A guard for a motor's shaft end in store and transit. The customer pulls it off by hand and throws it away.

- Shaft end: 24 mm across and 50 long, with a 0.5 mm chamfer at the tip. Behind it the shaft steps up to 35.
- A key 8 mm wide stands 3 mm proud of the shaft, its top 15 from the axis. It runs from 5 to 45 mm from the tip.
- The ground surface must not be scratched, and the key must not cut through.
- It must stay on when the box is shaken and survive a knock on its end.
- Free room: 60 mm round the shaft, 70 mm long.
- 3,000 a year, at the lowest piece price.

The cap has to stretch, grip lightly and cost almost nothing, which suits soft LDPE, injection moulded with 0.6° of draft.

The body is a tube 56 mm long, 27.4 mm across at the mouth and 26.2 at the end, with walls of 1.1 to 1.4 mm. Most of the hollow clears the shaft. Only a 2.5 mm band near the tip is 0.25 mm under size, a stretch of 1%, so the cap slides on easily and grips at the last moment.

A ridge 48.5 mm long covers the key with at least 0.3 mm above it, and also stops the cap turning. The 39 mm collar at the mouth meets the 35 mm step, so the cap cannot be driven further on. About 5 mm of air stays between the shaft's tip and the closed end, so that a knock dents the cap first. The collar also gives fingers a hold.

The part in FreeCAD (millimetres):

```python
"""Shaft cap. Transit guard, open at z = 0, with a ridge over the key."""

import math
import FreeCAD as App
import Part
from FreeCAD import Vector

LEAD_IN = 0.5
DRAFT_MOULD = 0.6
END_D, END_L = 24, 50  # IEC 60072, k6
GUARD_L, GUARD_D, GUARD_WALL, GUARD_COLLAR, GUARD_AT = 56, 27, 1.2, (39, 1.3), 0.3
RIDGE_W, RIDGE_TOP, RIDGE_L = 10.8, 16.8, 48.5
GUARD_GRIP, GUARD_STRETCH = 2.5, 0.25  # band that grips the shaft's tip


def slope(angle):
    return math.tan(math.radians(angle))


def turned(points):
    """Half section (r, z), revolved about z."""
    wire = Part.makePolygon([Vector(r, 0, z) for r, z in points + points[:1]])
    return Part.Face(wire).revolve(Vector(0, 0, 0), Vector(0, 0, 1), 360)


def outline(width, low, high, z, radius=0):
    """Rectangle centred on x, from y = low to y = high, with round corners if radius is given."""
    x, y0, y1 = width / 2 - radius, low + radius, high - radius
    corners = [Vector(x, y0, z), Vector(x, y1, z), Vector(-x, y1, z), Vector(-x, y0, z)]
    if not radius:
        return Part.makePolygon(corners + corners[:1])
    sides = [Vector(radius, 0, 0), Vector(0, radius, 0), Vector(-radius, 0, 0), Vector(0, -radius, 0)]
    edges = []
    for i in range(4):
        j = (i + 1) % 4
        edges.append(Part.makeLine(corners[i] + sides[i], corners[j] + sides[i]))
        edges.append(Part.makeCircle(radius, corners[j], Vector(0, 0, 1), 90 * i, 90 * (i + 1)))
    return Part.Wire(edges)


def drafted(width, low, high, length, radius=0):
    """Upright block from z = 0 that narrows by the mould draft on all sides."""
    inset = length * slope(DRAFT_MOULD)
    bottom = outline(width, low, high, 0, radius)
    top = outline(width - 2 * inset, low + inset, high - inset, length, radius - inset if radius else 0)
    return Part.makeLoft([bottom, top], True, True)


def guard_room():
    """The hollow of the shaft cap."""
    mouth, tip, tight = GUARD_D / 2 - GUARD_WALL + 0.3, END_L - GUARD_AT - LEAD_IN, (END_D - GUARD_STRETCH) / 2
    room = turned([(0, 0), (mouth, 0), (END_D / 2 + 0.06, tip - GUARD_GRIP - 1), (tight, tip - GUARD_GRIP), (tight, tip), (END_D / 2 - 0.3, GUARD_L - GUARD_WALL - 1),
                   (END_D / 2 - 1.3, GUARD_L - GUARD_WALL), (0, GUARD_L - GUARD_WALL)])
    key_room = drafted(RIDGE_W - 2 * GUARD_WALL + 0.8, 0, RIDGE_TOP - GUARD_WALL + 0.2, RIDGE_L - GUARD_WALL)
    return room.fuse(key_room).removeSplitter()


cap = Part.makeCone(GUARD_D / 2 + 0.2, GUARD_D / 2 + 0.2 - GUARD_L * slope(DRAFT_MOULD), GUARD_L)
cap = cap.makeFillet(2, [e for e in cap.Edges if e.BoundBox.ZMin > GUARD_L - 0.01])
ridge = drafted(RIDGE_W + 0.8, 0.2, RIDGE_TOP + 0.2, RIDGE_L, 1.2)
collar = Part.makeCylinder(GUARD_COLLAR[0] / 2, GUARD_COLLAR[1])
cap = cap.multiFuse([ridge, collar]).removeSplitter()
cap = cap.cut(guard_room()).removeSplitter()

result = cap
Part.show(result)
```
